Design the rocking plate of a guitar's vibrato bridge, 400 a year. Datum: the body's face, midway between two posts; X runs toward the treble side, Y toward the tail.

- Posts at X ±28.3, Y 0: 90 degree grooves, root 4 mm across and R0.4, at height 3.75. Each pushes back with up to 340 N.
- The plate tilts 12 degrees forward, and 5 back until it lands on the body.
- Steel block below, its top at height 2.5: three M3 screws at X 0 and ±21, Y 22.
- Six strings, up to 1.17 mm, rise at Y 19, pitch 10.5.
- Six saddles, 10.3 wide, stand on the plate with tails to Y 28. M3 screws pull them back from behind, at heights 9.8 to 10.6; allow 5 mm for their springs.
- An 8 mm arm guide passes at X 38.5, Y 25.
- Pickguard opening: X ±37.5, front edge at Y -5; from Y 10 toward the tail it is at least X ±48.

Sweat; low friction at the posts.

The saddles need a floor and a wall behind them, so one 2.5 mm sheet of mild steel is laser cut and bent up into a lip. The lip's 3.4 mm holes start only 1 mm above the bend, so they are drilled after bending to stay round.

Two notches open toward the neck and carry the pivots. Their edges are milled to 60 degrees from both sides, case hardened and ground to R0.25. In a 90 degree groove they can tilt 15 degrees, and such a fine edge rubs with very little leverage.

An ear on the treble side takes the arm guide in an 8.4 mm hole. The lip stops short of it, so the ear stays flat. Under the ear's tail 0.6 mm is milled away, so the plate lands on the body along its bend.

String holes are 2.5 mm with countersunk mouths. The block's screws sink flush, under the saddles. Chrome resists the sweat.

CAD program (CadQuery, mm):

```python
"""Bridge plate.

X and Z are the brief's X and height. Y runs the other way, toward the neck, with the posts at Y 9:
the brief's Y is 9 minus the Y used here."""

from math import cos, radians, sin, sqrt, tan
import cadquery as cq

BRIDGE_PITCH = 10.5
STRING_X = [(i - 2.5) * BRIDGE_PITCH for i in range(6)]
SADDLE_ACTION = 4.6
SCREW_HOLE = 3.4
BOARD_R = 406
BOARD_TOP = 9.5
POST_X = 28.3
POST_Y = 9
POST_NECK_D = 4
PLATE_T, PLATE_Z, PLATE_HALF, PLATE_FRONT, PLATE_REAR, PLATE_R = 2.5, 2.5, 35.5, 12, -27, 3
LIP_TOP, LIP_R, LIP_END = 14, 2, 32.5
EAR_X, EAR_Y, RELIEF_Y = 45.5, (-26, -4), -21.5
LIP_Y = PLATE_REAR + PLATE_T + LIP_R  # where the lip's bend starts
EAR_STEP_Y, EAR_STEP = -22, 0.6  # under the ear's tail, so that the plate lands along the lip's bend
NOTCH_D = 7.2
KNIFE_R = 0.25
KNIFE_ANGLE = 60
KNIFE_Y, PIVOT_Z = POST_Y - POST_NECK_D / 2, PLATE_Z + PLATE_T / 2
NOTCH_Y = KNIFE_Y + NOTCH_D / 2
STRING_HOLE_Y = -10
STRING_HOLE_D = 2.5
STRING_MOUTH = 3.5
SPRING_X = (-21, 0, 21)
BLOCK_SCREWS = [(x, -13) for x in SPRING_X]
BLOCK_SCREW_HEAD = 6.8
SOCKET_AT = (38.5, -16)
SOCKET_HOLE = 8.4
SADDLE_AXIS = 3.9
SEAT_Z = 7.4


def board_z(x):
    return BOARD_TOP - BOARD_R + sqrt(BOARD_R**2 - x**2)


LIP_HOLES = [(x, board_z(x) + SADDLE_ACTION - SEAT_Z + SADDLE_AXIS) for x in STRING_X]


def knife_notch():
    """The cutter for a post's notch, which leaves a rounded V as the knife edge."""
    root, reach = NOTCH_D / 2, NOTCH_D / 2 + 2
    slope = radians(KNIFE_ANGLE / 2)
    apex = root - KNIFE_R * (1 / sin(slope) - 1)
    half = (reach - apex) * tan(slope)
    nose_r, nose_z = root + KNIFE_R * (1 - sin(slope)), KNIFE_R * cos(slope)
    return (
        cq.Workplane("XZ")
        .moveTo(0, PIVOT_Z - half)
        .lineTo(reach, PIVOT_Z - half)
        .lineTo(nose_r, PIVOT_Z - nose_z)
        .threePointArc((root, PIVOT_Z), (nose_r, PIVOT_Z + nose_z))
        .lineTo(reach, PIVOT_Z + half)
        .lineTo(0, PIVOT_Z + half)
        .close()
        .revolve(360, (0, 0, 0), (0, 1, 0))
    )


# The bridge plate in the flat
plate = (
    cq.Workplane("XY", origin=(0, 0, PLATE_Z))
    .polyline([
        (-PLATE_HALF, LIP_Y), (LIP_END, LIP_Y), (LIP_END, RELIEF_Y), (PLATE_HALF, RELIEF_Y),
        (PLATE_HALF, EAR_Y[0]), (EAR_X, EAR_Y[0]), (EAR_X, EAR_Y[1]), (PLATE_HALF, EAR_Y[1]),
        (PLATE_HALF, PLATE_FRONT), (-PLATE_HALF, PLATE_FRONT),
    ])
    .close()
    .extrude(PLATE_T)
    .edges("|Z and (>X or >Y)")
    .fillet(PLATE_R)
    .edges(cq.selectors.NearestToPointSelector((PLATE_HALF, EAR_Y[1], PIVOT_Z)))
    .fillet(1.25)
)

# The bent lip
bend_z = PLATE_Z + PLATE_T + LIP_R
lip = (
    cq.Workplane("YZ", origin=(-PLATE_HALF, 0, 0))
    .moveTo(LIP_Y + 1, PLATE_Z)
    .lineTo(LIP_Y, PLATE_Z)
    .tangentArcPoint((PLATE_REAR, bend_z), relative=False)
    .lineTo(PLATE_REAR, LIP_TOP)
    .lineTo(PLATE_REAR + PLATE_T, LIP_TOP)
    .lineTo(PLATE_REAR + PLATE_T, bend_z)
    .tangentArcPoint((LIP_Y, PLATE_Z + PLATE_T), relative=False)
    .lineTo(LIP_Y + 1, PLATE_Z + PLATE_T)
    .close()
    .extrude(PLATE_HALF + LIP_END)
)
plate = plate.union(lip)

notch = knife_notch()
for x in (-POST_X, POST_X):
    plate = plate.cut(notch.translate((x, NOTCH_Y, 0)))

ear_step = cq.Workplane("XY", origin=(PLATE_HALF, EAR_Y[0], PLATE_Z)).box(
    EAR_X - PLATE_HALF, EAR_STEP_Y - EAR_Y[0], EAR_STEP, centered=False
)
plate = plate.cut(ear_step)

top = cq.Workplane("XY", origin=(0, 0, PLATE_Z + PLATE_T))
rear = cq.Workplane("XZ", origin=(0, PLATE_REAR, 0))
plate = plate.copyWorkplane(top).pushPoints(BLOCK_SCREWS).cskHole(SCREW_HOLE, BLOCK_SCREW_HEAD, 90)
plate = (
    plate.copyWorkplane(top)
    .pushPoints([(x, STRING_HOLE_Y) for x in STRING_X])
    .cskHole(STRING_HOLE_D, STRING_MOUTH, 90)
)
plate = plate.copyWorkplane(top).pushPoints([SOCKET_AT]).hole(SOCKET_HOLE)
plate = plate.copyWorkplane(rear).pushPoints(LIP_HOLES).hole(SCREW_HOLE, PLATE_T)

result = plate
```
